Please design the shaft of a servomotor: 22 N·m peak, 3,000 rpm, 400 a year. These sit on it, in mm from its front end:

- 0 to 18: clamp hub, bore 16, key 5 x 5 x 12
- 19 to 24: lip seal for 20 mm
- 26.5 to 38.5: bearing 6004, bore 20, which locates the shaft; a 1.75 mm circlip in its housing lies right behind it, ears pointing inwards
- 43 to 105: magnet rotor, bore 30, fitted from the rear
- 118 to 130: bearing 6203, bore 17, free to shift in its housing
- 134 to 148: brake hub, bore 15, key 5 x 5 x 12, 14 N·m
- 172 to 188: resolver rotor, bore 9.52, key 3 x 3 x 8, held by a 1.6 mm washer and an M8 nut

The steel band round the magnets runs 0.6 mm from the stator. The inside reaches about 110 °C near the brake.

Everything but the front bearing, seal and hub comes on from the rear, so the diameters fall from 30 mm to M8 in that direction. The whole is 200 mm long.

The rotor is pressed on 0.04 mm tight. At a friction of 0.1, 22 N·m needs only 2.5 MPa of grip, so it has no key. It stops against a 34 mm collar, just 1.5 mm long, which stays more than 1 mm clear of the circlip's ears. Ahead of it a 25 mm shoulder locates the front bearing, and a circlip groove holds that bearing from the other side.

Torque leaves through the 16 mm front seat. With 13 mm left under the keyway, 22 N·m gives 51 MPa, so 42CrMo4 has plenty in hand.

The resolver's seat ends 0.5 mm inside its rotor, so the nut clamps the rotor and not the step. I turn it from both ends, harden the seal's track, and grind all seats between centres: with a 0.6 mm air gap they must run true together.

The part in CadQuery (millimetres):

```python
"""Rotor shaft."""

from math import hypot, radians, tan
import cadquery as cq

EDGE = 0.5
TIGHT = 0.04
K5 = 0.01
KEY_W, KEY_L, KEY_DEPTH = 5, 12, 3   # DIN 6885 A 5 x 5
HEAD_L = 30
TUBE_L = 253
BLOCK_L = 52
HOUSING_L = 172
TUBE_X = HEAD_L
BLOCK_X = TUBE_X + TUBE_L
HOUSING_X = BLOCK_X + BLOCK_L
REAR_X = HOUSING_X + HOUSING_L
JOURNAL_D = 20
BEARING_W = 14
THRUST_AT = 14
SLEEVE_L = 14
LOCKNUT_L = 10
THRUST_X = BLOCK_X + THRUST_AT
SLEEVE_X = THRUST_X + 2 * BEARING_W
LOCKNUT_X = SLEEVE_X + SLEEVE_L
HUB_BORE = 16
HUB_L = 18
HUB_GAP = 18
HUB_X = LOCKNUT_X + LOCKNUT_L + 1
SHAFT_X = HUB_X + HUB_L + HUB_GAP
SHIELD_AT = 66
FRONT_BEARING_W = 12
FRONT_BEARING_AT = 11.5
SHIELD_X = HOUSING_X + SHIELD_AT
FRONT_BEARING_X = SHIELD_X + FRONT_BEARING_AT
STACK_L = 60
STATOR_AT = 95
ROTOR_BORE = 30
ROTOR_L = 62
ROTOR_STOP_D, ROTOR_STOP_L = 34, 1.5                        # the shaft's collar stands clear of the ears of the front bearing's circlip
STATOR_X = HOUSING_X + STATOR_AT
ROTOR_X = STATOR_X - (ROTOR_L - STACK_L) / 2
REAR_JOURNAL = 17
REAR_BEARING_AT = -3
REAR_BEARING_X = REAR_X + REAR_BEARING_AT
BRAKE_L = 30
BRAKE_AT = 13
BRAKE_JOURNAL = 15
BRAKE_HUB_L = 14
BRAKE_X = REAR_X + BRAKE_AT
MOUNT_X = BRAKE_X + BRAKE_L
RESOLVER_L = 16
RESOLVER_AT = 8
RESOLVER_BORE = 9.52
RESOLVER_X = MOUNT_X + RESOLVER_AT
RESOLVER_END_X = RESOLVER_X + RESOLVER_L
RESOLVER_KEY_W, RESOLVER_KEY_L, RESOLVER_KEY_DEPTH = 3, 8, 1.8      # DIN 6885 A 3 x 3
SHAFT_THREAD, SHAFT_THREAD_L, CENTRE_DEPTH = 8, 12, 3
DIN471 = {12: (11.5, 1, 1.1, 2.5), 15: (14.3, 1, 1.1, 2.8), 20: (19, 1.2, 1.3, 3)}


def contour(start, *steps):
    """Points (r, z) of a stepped shaft. A step is (diameter, z where it ends); outer corners are chamfered."""
    points = []
    for k, (d, end) in enumerate(steps):
        r = d / 2
        first = min(EDGE, max(r - steps[k - 1][0] / 2, 0)) if k else EDGE
        last = min(EDGE, max(r - steps[k + 1][0] / 2, 0)) if k + 1 < len(steps) else EDGE
        for point in ((r - first, start), (r, start + first), (r, end - last), (r - last, end)):
            if not points or hypot(point[0] - points[-1][0], point[1] - points[-1][1]) > 1e-6:
                points.append(point)
        start = end
    return points


def clip_groove(d, table, face, way):
    """Groove for a circlip that bears on a face and lies to its rear (1) or front (-1)."""
    root, _, width, _ = table[d]
    return d + 1, root, *sorted((face, face + way * width))


PIN_PLAY = 0.02
SHAFT_STEPS = [(d, x - SHAFT_X) for d, x in (
    (HUB_BORE - PIN_PLAY, SHAFT_X + HUB_L), (JOURNAL_D + K5, FRONT_BEARING_X + FRONT_BEARING_W), (25, ROTOR_X - ROTOR_STOP_L), (ROTOR_STOP_D, ROTOR_X),
    (ROTOR_BORE + TIGHT, ROTOR_X + ROTOR_L), (22, REAR_BEARING_X), (REAR_JOURNAL + K5, BRAKE_X), (BRAKE_JOURNAL - PIN_PLAY, RESOLVER_X),
    (RESOLVER_BORE - PIN_PLAY, RESOLVER_END_X - 0.5), (SHAFT_THREAD, RESOLVER_END_X + SHAFT_THREAD_L))]
SHAFT_L = SHAFT_STEPS[-1][1]
SHAFT_OUTSIDE = contour(0, *SHAFT_STEPS)
SHAFT_FRONT_GROOVE = clip_groove(JOURNAL_D, DIN471, FRONT_BEARING_X - SHAFT_X, -1)
SHAFT_REAR_GROOVE = clip_groove(BRAKE_JOURNAL, DIN471, BRAKE_X + BRAKE_HUB_L - SHAFT_X, 1)
SHAFT_RELIEF = SHAFT_THREAD, SHAFT_THREAD - 1.8, SHAFT_STEPS[-2][1], SHAFT_STEPS[-2][1] + 2
SHAFT_KEYS = [(KEY_L, KEY_W, KEY_DEPTH, HUB_BORE, HUB_L / 2), (KEY_L, KEY_W, KEY_DEPTH, BRAKE_JOURNAL, BRAKE_X + BRAKE_HUB_L / 2 - SHAFT_X),
              (RESOLVER_KEY_L, RESOLVER_KEY_W, RESOLVER_KEY_DEPTH, RESOLVER_BORE, RESOLVER_X + RESOLVER_L / 2 - SHAFT_X)]

# turned body, with a 60 degree centre in each end
centre_r = CENTRE_DEPTH * tan(radians(30))
shaft = (
    cq.Workplane("XZ")
    .polyline([(0, CENTRE_DEPTH), (centre_r, 0), *SHAFT_OUTSIDE, (centre_r, SHAFT_L), (0, SHAFT_L - CENTRE_DEPTH)])
    .close()
    .revolve(360, (0, 0, 0), (0, 1, 0))
)

for outer, root, z0, z1 in (SHAFT_FRONT_GROOVE, SHAFT_REAR_GROOVE, SHAFT_RELIEF):
    shaft = shaft.cut(cq.Workplane("XY", origin=(0, 0, z0)).circle(outer / 2).circle(root / 2).extrude(z1 - z0))

for length, width, depth, d, z in SHAFT_KEYS:
    floor = cq.Plane(origin=(0, d / 2 - depth, z), xDir=(0, 0, 1), normal=(0, 1, 0))
    shaft = shaft.cut(cq.Workplane(floor).slot2D(length, width).extrude(width))

result = shaft
```
